- Closes the window in a robot arm's side through which two toothed belts are fitted.
- Datum: window centre. The window is 62 × 210 mm with 12 mm corner radii, in a milled pad of 90 × 238 mm on an aluminium casting that can be threaded.
- The belts run dry inside. Nothing touches the cover, but coolant spray and dust must stay out (IP65).
- It is opened only to change a belt.
- The arm swings: every gram here is moved.
- 300 a year.

Nothing loads this cover, so it only has to lie flat and seal. I cut it to the pad's full 90 × 238 mm, which gives a sealing land 14 mm wide round the window. As it comes off so seldom, liquid gasket seals it, and no groove or cut gasket is needed.

Six M5 screws sit in the middle of the land, at ±38 mm across and 100 mm apart along it. With only four, the long sides would be free for 200 mm and could lift. The holes are 5.8 mm, a little wide, so that all six find their threads.

The sheet is 3.04 mm of 5052 aluminium: stiff enough between the screws, a third of steel's weight, and safe from corrosion against the aluminium casting. It is a flat laser-cut blank with 8 mm corners, then painted.

The part in CadQuery (millimetres):

```python
"""Belt cover."""

import cadquery as cq

COARSE = {5: 5.8, 10: 12}  # ISO 273, coarse series

LID_T = 3.04
BELT_COVER = (90, 238)
BELT_COVER_SPOTS = [(side * (BELT_COVER[0] / 2 - 7), z) for side in (-1, 1) for z in (-100, 0, 100)]

# a plate lies under its upper face
result = (
    cq.Workplane("XY")
    .rect(*BELT_COVER)
    .extrude(-LID_T)
    .edges("|Z")
    .fillet(8)
    .faces(">Z")
    .workplane(origin=(0, 0, 0))
    .pushPoints(BELT_COVER_SPOTS)
    .hole(COARSE[5])
)
```
